Two of these hold a prosthetic hand to its forearm, one from each side, and must come out at home when a cord is changed. Depths run inward from the floor of a round recess, 10.1 mm wide and 3.2 mm deep, in the outer trim; one of the two recesses has a 4 mm slot out to its edge. A 6.4 mm hole leads in from there; down to 10.5 mm it also has a slot 7.8 mm long and 3.6 mm wide across it. From 10.5 to about 13.8 mm it passes the hand's own wall, where it is round only, and then opens into a hollow. The cords run deeper than 20 mm, in a soft 5 mm tube that crosses the hollow in line with the holes. The hand and its load pull with about 7 N across the pair. Sixty are needed a year.

A screw would need a nut inside the hollow, so I make a split pin that snaps in behind the hand's wall. It is PLA, printed lying so that the prongs bend along their layers.

The shank is 6 mm, slit 2.4 mm wide almost up to the head. Each prong is then 1.8 mm thick, and flats make it 4.6 mm wide. Beads 7.4 mm across pass the slotted outer pieces freely. Only in the round hole must each prong give 0.5 mm, which strains it by 3 x 1.8 x 0.5 / (2 x 14.3²) = 0.7%.

The beads start 14 mm below the head, just past the wall. They go in on gentle ramps and hold on steep ones, so that a firm pull still releases them; I expect some 15 N, to be tested. The pin ends at 17 mm, clear of the cords. The 9.5 mm head is bevelled underneath for a blade, which lifts the pin in the slotted recess. The other head lies sunk with only 0.3 mm round it, so no blade gets under it. Nor can a 5 mm rod safely push that pin out through the empty hole opposite: it swings aside by only some 2 mm, so it would catch the cords' tube and crush it against the prongs. As drawn, then, the second pin does not come out as it should at home. Its recess must get the same 4 mm slot, so that the blade lifts both.

CAD program (FreeCAD, mm):

```python
"""Wrist pin. A split pin. Its beads go in on 30 degree ramps and hold on 60 degree ones: some 15 N draws it, so that the hand comes off for a new cord."""

import FreeCAD as App
import Part
from FreeCAD import Vector

FAR = 120  # reach of cutting tools
WRIST_PIN_D = 6
WRIST_HEAD_D = 9.5
WRIST_HEAD_H = 3
WRIST_PIN_L = 17
BEAD_AT = 14
BEAD_D = 7.4
BEAD_W = 3.2
PRONG_GAP = 2.4
PRONG_W = 4.6


def turned(*points):
    """A solid turned about Z from its (radius, z) profile."""
    corners = [Vector(x, 0, z) for x, z in points]
    face = Part.Face(Part.makePolygon(corners + corners[:1]))
    return face.revolve(Vector(0, 0, 0), Vector(0, 0, 1), 360)


r, bead = WRIST_PIN_D / 2, BEAD_D / 2
beads = turned((0, -BEAD_AT), (r - 0.2, -BEAD_AT), (bead, -BEAD_AT - 0.5), (bead, -BEAD_AT - 1.2), (r - 0.3, -WRIST_PIN_L),
               (0, -WRIST_PIN_L))
beads = beads.common(Part.makeBox(BEAD_W, FAR, FAR, Vector(-BEAD_W / 2, -FAR / 2, -FAR / 2)))
pin = turned((0, WRIST_HEAD_H), (WRIST_HEAD_D / 2 - 0.5, WRIST_HEAD_H), (WRIST_HEAD_D / 2, WRIST_HEAD_H - 0.5), (WRIST_HEAD_D / 2, 1),
             (WRIST_HEAD_D / 2 - 1, 0), (r, 0), (r, 0.6 - WRIST_PIN_L), (r - 0.6, -WRIST_PIN_L), (0, -WRIST_PIN_L))
pin = pin.fuse(beads).removeSplitter()

# slot between the prongs, round at its top
gap = PRONG_GAP / 2
slot_top = -0.2
sides = Part.makePolygon([Vector(-FAR, -gap, slot_top - gap), Vector(-FAR, -gap, -FAR),
                          Vector(-FAR, gap, -FAR), Vector(-FAR, gap, slot_top - gap)])
end = Part.Arc(Vector(-FAR, gap, slot_top - gap), Vector(-FAR, 0, slot_top), Vector(-FAR, -gap, slot_top - gap)).toShape()
slot = Part.Face(Part.Wire(sides.Edges + [end])).extrude(Vector(2 * FAR, 0, 0))
pin = pin.cut(slot)

for x in (-PRONG_W / 2 - r, PRONG_W / 2):  # flats blunt the prongs' edges
    pin = pin.cut(Part.makeBox(r, FAR, FAR, Vector(x, -FAR / 2, -FAR)))

result = pin.removeSplitter()
Part.show(result)
```
